Background: label rolls in an applicator are kept between two equal flanges on a spindle. Operators walk past and want to see how much is left.

Requirements:
- Rolls are up to 300 mm across and 6.6 kg. The flanges keep the edges of a 102 mm wide web in line.
- Each flange fits on a hub with a round spigot 35.7 mm across and 2.5 to 3 mm long. The hub has four M4 threads on a 50 mm circle, at 60, 120, 240 and 300 degrees.
- A swinging roller passes 180 mm from the spindle's axis.
- One flange comes off by hand at every roll change and may be dropped.
- It starts and stops with the roll, so it should be light.
- 300 a year.

People must see through the flange and will sometimes drop it. Polycarbonate is clear and tough, where acrylic would crack. A smoked 3 mm sheet is routed to shape; at 300 a year no moulding tool is justified for a flat disc.

The diameter is 305 mm. It covers the largest roll with 2.5 mm to spare all round and stays more than 25 mm inside the swinging roller's path.

The 36 mm bore drops over the hub's spigot and centres the disc, so the screws need not. Four 4.5 mm holes match the hub's M4 threads. Their uneven spacing is the hub's own.

At 3 mm the disc is no thicker than the longer spigot and weighs 0.26 kg, little beside a full roll of 6.6 kg.

The part in OpenSCAD (millimetres):

```openscad
// Reel disc.

$fn = 360;

REEL_D = 305;
DISC_T = 3;
DISC_BORE = 36;
DISC_PCD = 50;
CLEARANCE_M4 = 4.5;

linear_extrude(DISC_T)
    difference() {
        circle(d = REEL_D);
        circle(d = DISC_BORE);
        for (angle = [60, 120, 240, 300])
            rotate(angle)
                translate([DISC_PCD / 2, 0])
                    circle(d = CLEARANCE_M4);
    }
```
